A robotic lawn mower runs on a single front caster, and this part keeps sticks and toes away from that wheel from the front and sides. Measured from the swivel axis at ground level, it hangs under two pillars 61 mm to either side and 27 mm ahead, whose flat ends are 62 mm up. Each pillar is an ABS tube, 20 mm outside and 15 mm inside, round a screw boss that stands free for 23 mm, 8 mm thick at its root and 7 mm at its end, with a hole for a 3.9 mm tapping screw. The caster wheel is 80 mm in diameter with its axle 18 mm off the swivel, so it sweeps a 58 mm radius at 40 mm height, all the way round. Behind this part the cutter shield's comb guards the sides: its first teeth hang 72 mm to either side and 3 mm behind the swivel axis, down to 45 mm above the ground. Stay behind the bumper, 72 mm ahead, within the nose's 143 mm width, and at least 30 mm above the ground. It meets stones and kerbs at 0.4 m/s with an 8.5 kg mower behind it, outdoors in all seasons. We need 30,000 a year.

The guard has to reach round a wheel that sweeps 58 mm and still stay inside the nose. I make it a U-shaped band, open to the rear, 134 mm wide. Its sides end 6 mm ahead of the swivel, 9 mm short of the comb's first teeth. At the front its inner face passes the wheel with about 2 mm to spare. The top has a 118 mm round opening, which clears the narrower part of the wheel at that height by 3.5 mm, and a window that opens its front corners.

Polypropylene suits it because it gives under a knock and takes up almost no water. It must be an impact copolymer, stabilised against sunlight, as the plain sort turns brittle near 0 °C. It is injection moulded with walls of about 3 mm, but only 1.8 mm where the passage to each screw cuts into the side. Eight teeth, 15 mm wide at the root and 8 mm at the tip, carry the guard down from 46 to 34 mm above ground, while grass passes between them.

Two hollow feet rise to the pillars. Each keeps a 3 mm floor under its screw head, so the heads sit up inside, away from stones.

The feet are 18 mm across at the top, so that they bear on the pillars' tubes. Feet of 13 mm would drop inside the tubes' 15 mm bores and stand on the screw bosses alone. A push of 100 N at the band's lower edge, 39 mm below the bosses' roots, would then put 50 N x 39 mm / 49 mm³ = 40 MPa into each, about all that ABS bears, and the mower's knock of 0.68 J would stay under 100 N only if the guard gave 14 mm. The tubes take the same push at 50 N x 39 mm / 540 mm³ = 4 MPa. Even 500 N puts only 18 MPa into them and pulls each screw with 250 N x 16 mm / 9 mm = 440 N, and the knock stays under 500 N if the guard gives 2.7 mm, as its 3 mm band easily does between the feet. A knock at a corner falls mostly on one foot, where 500 N would double both figures, so it must be tried on the first mouldings.

The feet stand out 3 mm past the band's sides, which makes the guard 140 mm wide there, still within the nose, and they clear the wheel by about 2 mm. The passages to the screws stay 8 mm wide: coring the feet to 3 mm walls would take 12 mm passages, which cut right through the sides, 6 mm from the screws' axes. The feet's walls are therefore about 5 mm thick, and need a longer hold in the mould against sinks.

The part in build123d (millimetres):

```python
"""Nose guard. The origin lies on the ground under the rear axle, 312 mm behind the swivel axis; the nose points to -y."""

import math
from build123d import *

WALL = 3
DRAFT = 1
SIDES = (1, -1)  # the mower's left, its right
CUT = Mode.SUBTRACT
BIG_CLEAR = 4.4
SWIVEL_Y = -312
SHIELD_Z = 62
PILLAR_AT = (61, -339)
GUARD_PLAN = [(0, -380, 250), (67, -366, 19), (67, -318, 5)]
GUARD_TOP, GUARD_BAND_Z, GUARD_TIP_Z, GUARD_BORE = 57, 46, 34, 118
GUARD_WINDOW = [(0, -369, 250), (54, -360, 12), (46, -325, 4)]
GUARD_TEETH = [(14.5, -374, 3), (43, -370, 12), (63, -357, 58), (66, -330, 90)]  # x, y, turn


def mirrored(half):
    """A closed run of rows from its half on +x."""
    return [*half, *((-row[0], *row[1:]) for row in half[::-1] if row[0])]


def at_height(edges, *heights):
    """The edges that lie level at these heights."""
    return [edge for edge in edges if any(all(abs((edge @ t).Z - z) < 0.01 for t in (0, 0.5, 1)) for z in heights)]


def outline(plan, z=0, grow=0):
    """The face inside a symmetric plan of rounded corners, grown all round."""
    corners, arcs = mirrored(plan), []
    for before, (x, y, r), after in zip(corners[-1:] + corners, corners, corners[1:] + corners[:1]):
        a, b = (Vector(p[0] - x, p[1] - y).normalized() for p in (before, after))
        half, inward, convex = math.radians(a.get_angle(b)) / 2, (a + b).normalized(), math.copysign(1, b.cross(a).Z)
        centre = Vector(x, y, z) + inward * (r / math.sin(half))
        ends = [(Vector(x, y, z) + way * (r / math.tan(half)) - centre).normalized() for way in (a, b)]
        arcs.append([centre + way * (r + convex * grow) for way in (ends[0], -inward, ends[1])])
    edges = [e for arc, after in zip(arcs, arcs[1:] + arcs[:1]) for e in (Edge.make_three_point_arc(*arc), Edge.make_line(arc[2], after[0]))]
    return Face(Wire(edges))


def pad(plan, z0, z1, grow=0, draft=DRAFT, mode=Mode.ADD, edge=0):
    """Feature: a plan drawn from z0 to z1, narrowing by its draft; edge rounds its end at z1."""
    lean = abs(z1 - z0) * math.tan(math.radians(draft))
    body = Solid.make_loft([outline(plan, z0, grow).wire(), outline(plan, z1, grow - lean).wire()], ruled=True)
    add(body.fillet(edge, at_height(body.edges(), z1)) if edge else body, mode=mode)


def boss(d, z0, z1, draft=DRAFT, mode=Mode.ADD, edge=0):
    """Feature: a round boss or pocket from z0 to z1, narrowing by its draft; edge rounds its end at z1."""
    tip, plane = d / 2 - abs(z1 - z0) * math.tan(math.radians(draft)), Plane((0, 0, z0), (1, 0, 0), (0, 0, z1 - z0))
    body = Solid.make_cone(d / 2, tip, abs(z1 - z0), plane) if draft else Solid.make_cylinder(d / 2, abs(z1 - z0), plane)
    add(body.fillet(edge, at_height(body.edges(), z1)) if edge else body, mode=mode)


def bore(d, z0, z1, lead=0, mode=CUT):
    """Feature: a straight hole from z0 to z1, with a lead-in at z0."""
    boss(d, z0, z1, 0, mode)
    if lead:
        boss(d + 2 * lead, z0, z0 + math.copysign(lead, z1 - z0), 45, mode)


parting = GUARD_TOP - WALL
with BuildPart() as guard:
    pad(GUARD_PLAN, parting, GUARD_TOP, draft=3)
    fillet(guard.edges().group_by(Axis.Z)[-1], 2)
    pad(GUARD_PLAN, parting, GUARD_BAND_Z)
    with BuildPart():  # teeth
        for x, y, turn in GUARD_TEETH:
            for s in SIDES:
                plane = Plane(Pos(s * x, y) * Rot(0, 0, s * turn) * Rot(90, 0, 0))
                with BuildSketch(plane) as tooth:
                    Polygon(*mirrored([(4, GUARD_TIP_Z), (7.5, GUARD_BAND_Z), (11, GUARD_BAND_Z), (11, GUARD_BAND_Z + 1)]), align=None)
                    fillet([v for v in tooth.vertices() if abs(v.X) < 10], 2.5)
                extrude(amount=7, both=True)
        pad(GUARD_PLAN, parting, GUARD_TIP_Z, mode=Mode.INTERSECT)
    pad([*GUARD_PLAN[:2], (GUARD_PLAN[2][0], SWIVEL_Y + 20, 5)], GUARD_TIP_Z, parting, -WALL + 0.2, 0.5, CUT)
    with Locations((0, SWIVEL_Y)):
        boss(GUARD_BORE, parting - 1, GUARD_TOP, -3, CUT)
    pad(GUARD_WINDOW, parting - 1, GUARD_TOP, 0, -3, CUT)
    with Locations(*mirrored([PILLAR_AT])):  # hollow feet under the pillars
        boss(18.3, parting, SHIELD_Z)  # bears on the pillar's tube, which is 15 inside
        boss(8.4, GUARD_TIP_Z, SHIELD_Z - WALL, 0.5, CUT)
        bore(BIG_CLEAR, SHIELD_Z - WALL, SHIELD_Z)

result = guard.part
```
